An air cylinder has to be bolted to a flat machine face that has no pockets, and this part joins the two. Measured from the cylinder's axis, the machine offers four M12 bolts on a 114 mm square, and the cylinder's end cap has four M8 threads on a 56.5 mm square. The cap is 75 mm square, with a central pilot 45 mm across (d11, so 0.08 to 0.24 mm under size) and 4 mm high. Its M8 threads start 5 mm below the cap's face, and a screw may reach at most 22 mm below it. The cylinder pushes with 3,117 N and pulls with 2,803 N at worst. There is room for 170 x 170 mm. The unit works indoors among chips and dust, and 400 are needed a year.

Nothing may stand out behind, so the M8 screws go in from the back with their heads sunk. An M8 socket head is 8 mm high; I counterbore 8.5 mm. In 15 mm plate this leaves 6.5 mm under the head, and an M8 x 25 screw then reaches 18.5 mm into the cap, 3.5 mm short of the limit.

The front has a 45 mm recess, 4.5 mm deep, so the pilot centres the cylinder without touching bottom. The 14 mm holes give the M12 bolts 2 mm of play. A 150 mm square leaves 18 mm from their centres to the edge.

If the plate rests only on its bolts, each side bends under 1,400 N x 28.75 mm, which is less than 10 MPa. Plain S235 is ample. The outline is laser cut; the holes, recess and counterbores are machined, the recess to H11, and the plate is painted with the recess masked. The pilot may have only 0.08 mm of play there, and a coat 0.06 mm thick would take 0.12 mm off the recess's diameter.

The part in CadQuery (millimetres):

```python
"""Mounting plate. Its back lies on z = 0."""

import cadquery as cq

BOLT_SQUARE = 56.5  # ISO 15552 TG
BOLT_CLEAR = 9
PILOT_D = 45  # ISO 15552 B
EDGE = 0.5
REAR_PILOT = 4  # ISO 15552 VA
PLATE_SQUARE, PLATE_THICK, PLATE_CORNER = 150, 15, 2
PLATE_HOLE_D, PLATE_HOLE_SQUARE = 14, 114
PLATE_RECESS = REAR_PILOT + 0.5
COUNTERBORE_D, COUNTERBORE_DEPTH = 15, 8.5

plate = (
    cq.Workplane("XY")
    .rect(PLATE_SQUARE, PLATE_SQUARE)
    .extrude(PLATE_THICK)
    .edges("|Z")
    .fillet(PLATE_CORNER)
    .faces("<Z")
    .workplane()
    .rarray(PLATE_HOLE_SQUARE, PLATE_HOLE_SQUARE, 2, 2)
    .hole(PLATE_HOLE_D)
    .faces("<Z")
    .workplane()
    .rarray(BOLT_SQUARE, BOLT_SQUARE, 2, 2)
    .cboreHole(BOLT_CLEAR, COUNTERBORE_D, COUNTERBORE_DEPTH)
)

# recess for the ISO 15552 pilot
plate = (
    plate.faces(">Z")
    .workplane()
    .hole(PILOT_D, PLATE_RECESS)
    .faces(">Z")
    .edges(cq.selectors.RadiusNthSelector(-1))
    .chamfer(EDGE)
)

result = plate
```
